- Holds the navigation computer and controller board of a driverless sweeper, under its hood.
- Datum: middle of the underside; x sideways, y rearward, z up, in mm.
- Stands on frame flanges with M5 threads at (±114, ±50).
- Controller board 140 × 110, centred at x 73, M3 holes on 130 × 100. Computer 122 × 126 and 42 high, centred at x −75, holes on 110 × 116. Both undersides at z 8.
- Lid: on two M4 posts, 60 long, at (−5.5, ±40). Its flanges hang outside the ends, with 305 between them.
- Cable grommets, 84 × 22, centred at z 34: two at the rear, x ±75, and one at the front, x 0.
- The computer gives off 25 W; a fan in the lid cools it.
- Vibration from sweeping, little dust.
- 1,000 a year.

Two boards side by side, 17 mm apart for the lid's posts, set a floor of 304 × 150 mm. I fold it from 2 mm 5052 aluminium: light, soft enough for tight bends and press-in standoffs, and in no need of paint.

It is an open tray with four walls from one blank. The walls stop short of each other at the corners, so nothing needs welding. The short walls are bent first. They are 60 mm high and the long ones 57, both under the lid, which rests on its posts at 62. The computer's top is at 50.

The frame screws lie under the boards, since the flanges are there. With the boards at z 8, a 2.8 mm screw head on the 2 mm floor still leaves 3 mm. So the box is screwed down first, and the boards go in afterwards.

The three cable openings are closed slots in the walls, so each grommet is held all round.

CAD program (FreeCAD, mm):

```python
"""Electronics box."""

import math
import FreeCAD as App
import Part
from FreeCAD import Vector

THIN = 2
BOX, BOX_SCREWS, BOX_PORTS, BOX_PILLARS = (304, 150, 60), (114, 50), (-75, 75), [(-5.5, -40), (-5.5, 40)]
BOARD_X = 73
BOARD_HOLES = (130, 100)
COMPUTER_X = -75
COMPUTER_HOLES = (110, 116)
X, Y, Z = Vector(1, 0, 0), Vector(0, 1, 0), Vector(0, 0, 1)


def line(a, b):
    return Part.LineSegment(a, b).toShape()


def arc(a, b, c):
    return Part.Arc(a, b, c).toShape()


def obround(w, h, at, depth):
    """A slot lying along x, extruded along y from its centre point."""
    r = h / 2
    reach = w / 2 - r
    a, b = at + Vector(-reach, 0, -r), at + Vector(reach, 0, -r)
    c, d = at + Vector(reach, 0, r), at + Vector(-reach, 0, r)
    wire = Part.Wire([
        line(a, b),
        arc(b, at + X * (w / 2), c),
        line(c, d),
        arc(d, at - X * (w / 2), a),
    ])
    return Part.Face(wire).extrude(Y * depth)


def strip(width, height, length):
    """A sheet bent up at both sides, centred along y; the inside radius is one thickness."""
    outer, inner = 2 * THIN, THIN
    side = width / 2
    centre = side - outer
    k = math.sqrt(0.5)

    def p(u, v):
        return Vector(u, -length / 2, v)

    wire = Part.Wire([
        line(p(-side, height), p(-side, outer)),
        arc(p(-side, outer), p(-centre - outer * k, outer - outer * k), p(-centre, 0)),
        line(p(-centre, 0), p(centre, 0)),
        arc(p(centre, 0), p(centre + outer * k, outer - outer * k), p(side, outer)),
        line(p(side, outer), p(side, height)),
        line(p(side, height), p(side - THIN, height)),
        line(p(side - THIN, height), p(side - THIN, outer)),
        arc(p(side - THIN, outer), p(centre + inner * k, outer - inner * k), p(centre, THIN)),
        line(p(centre, THIN), p(-centre, THIN)),
        arc(p(-centre, THIN), p(-centre - inner * k, outer - inner * k), p(-side + THIN, outer)),
        line(p(-side + THIN, outer), p(-side + THIN, height)),
        line(p(-side + THIN, height), p(-side, height)),
    ])
    return Part.Face(wire).extrude(Y * length)


def holes(places, d, start=-20, end=20):
    return [Part.makeCylinder(d / 2, end - start, Vector(u, v, start)) for u, v in places]


def grid(size, centre=(0, 0)):
    return [(centre[0] + i * size[0] / 2, centre[1] + j * size[1] / 2) for i, j in ((1, -1), (1, 1), (-1, 1), (-1, -1))]


BOX_SEATS = grid((2 * BOX_SCREWS[0], 2 * BOX_SCREWS[1]))
STANDOFFS = grid(BOARD_HOLES, (BOARD_X, 0)) + grid(COMPUTER_HOLES, (COMPUTER_X, 0))
PORT = (84, 22)
PORT_Z = 34

x, y, high = BOX[0] / 2 - THIN / 2, BOX[1] / 2 - THIN / 2, BOX[2]
box = strip(BOX[0], high, 2 * (y - 4))
box = box.fuse(strip(BOX[1], high - 3, 2 * (x - 4)).rotated(Vector(0, 0, 0), Z, 90)).removeSplitter()

cuts = holes(BOX_SEATS, 5.5) + holes(STANDOFFS, 4.2) + holes(BOX_PILLARS, 4.5)
cuts += [obround(*PORT, Vector(u, BOX[1] / 2 - 3, PORT_Z), 4) for u in BOX_PORTS]
cuts.append(obround(*PORT, Vector(0, -BOX[1] / 2 - 1, PORT_Z), 4))

result = box.cut(cuts).removeSplitter()
Part.show(result)
```
